- Fixes a rear-view depth camera behind an upright door panel of a robot, and shades the gap above it.
- Camera: 90 wide, 25 high, 25 deep, rounded ends, 72 g. Two M3 threads in its back, 45 apart and 3.5 deep. An angled plug fits into one end and must stay reachable.
- It looks 40° below the level. The centre of its front lies 1.8 mm inside the panel's inner face.
- The panel is 3 thick. It has a window 96 wide and 31 high, centred on the camera's front, whose upper edge passes through it and stands 3.2 mm proud outside. Two 2.9 × 13 tapping screws come through it from outside, 44 apart and 29 above the centre of the camera's front.
- Camera and holder are joined to the door on the bench and come away with it.
- Load: the camera's weight, jolts from door sills, a tug on its lead.
- Volume: 50 a year.

The camera sits at 40° to the panel that carries it, so the part is an angled block with a thin back. At one per robot, printing it from nylon powder costs no tool and gives the slanted face directly.

A 3 mm plate stands behind the camera. M3 × 6 screws through it reach 3 mm into threads 3.5 mm deep. The plate is 64 mm wide against the camera's 90, so both ends stay free for the plug.

Above the camera a roof runs forward and is cut off flush with the panel's inner face. It is 14 mm thick because the panel's screws enter level while the roof slopes: a pilot hole 11 mm deep must stay inside it. The screws use 10 mm of that. The roof clears the camera by 0.3 mm.

The model, in FreeCAD:

```python
"""Camera hood. The rear camera's back seats on z = 0; the roof runs on over it to the rear panel."""

import math
import FreeCAD as App
import Part
from FreeCAD import Vector

BASE = 460
CORNER_WALL = 3
PANEL_T = 3
PANEL_FACE = BASE / 2 - CORNER_WALL - 0.2
PLAY = 0.3
CAMERA_H = 25
CAMERA_DEEP = 25
CAMERA_HOLES = 45
REAR_EYE_Y, REAR_EYE_Z, REAR_EYE_DIP = 222, 290, 40  # the rear camera looks through the rear panel, from 11 to 69 degrees down
HOOD_W = 64
HOOD_T = 3
HOOD_ROOF = 14
HOOD_SCREWS = 44
HOOD_SCREW_Z = 319
CLEAR = {3: 3.4, 4: 4.5, 5: 5.5, 6: 6.6}
PILOT_HOLE = 2.4
SIDES = (1, -1)


def paired(*points):
    return [(s * x, y) for x, y in points for s in SIDES]


def polar(r, angle):
    return r * math.cos(math.radians(angle)), r * math.sin(math.radians(angle))


HOOD_BOLTS = paired((HOOD_SCREWS / 2, HOOD_SCREW_Z))
REAR_EYE_WAY = Vector(0, *polar(1, -REAR_EYE_DIP))
REAR_EYE = App.Placement(
    Vector(0, REAR_EYE_Y, REAR_EYE_Z) - REAR_EYE_WAY * CAMERA_DEEP,
    App.Rotation(Vector(1, 0, 0), -90 - REAR_EYE_DIP),
)  # the rear camera's back; y points down

door = REAR_EYE.inverse() * App.Placement(
    Vector(0, PANEL_FACE - PANEL_T, 0),
    App.Rotation(Vector(-1, 0, 0), Vector(0, 0, 1), Vector(0, 1, 0), "ZXY"),
)

plate_h = CAMERA_H + 2 * PLAY
hood = Part.makeBox(HOOD_W, plate_h, HOOD_T, Vector(-HOOD_W / 2, -plate_h / 2, -HOOD_T))
for s in SIDES:
    hood = hood.cut(Part.makeCylinder(CLEAR[3] / 2, HOOD_T + 2, Vector(s * CAMERA_HOLES / 2, 0, -HOOD_T - 1)))

roof = Part.makeBox(HOOD_W, HOOD_ROOF, 2 * CAMERA_DEEP, Vector(-HOOD_W / 2, -plate_h / 2 - HOOD_ROOF, -HOOD_T))
beyond = Part.makeBox(2 * HOOD_W, 200, 100, Vector(-HOOD_W, HOOD_SCREW_Z - 100, 0))
hood = hood.fuse(roof).cut(beyond.transformed(door.toMatrix())).removeSplitter()

for x, y in HOOD_BOLTS:
    top, down = Vector(x, y, 0), Vector(0, 0, -1)
    pilot = Part.makeCylinder(PILOT_HOLE / 2, 11, top, down)
    sink = Part.makeCone(PILOT_HOLE / 2 + 0.4, PILOT_HOLE / 2, 0.4, top, down)
    for tool in (pilot, sink):
        hood = hood.cut(tool.transformed(door.toMatrix()))

result = hood
Part.show(result)
```
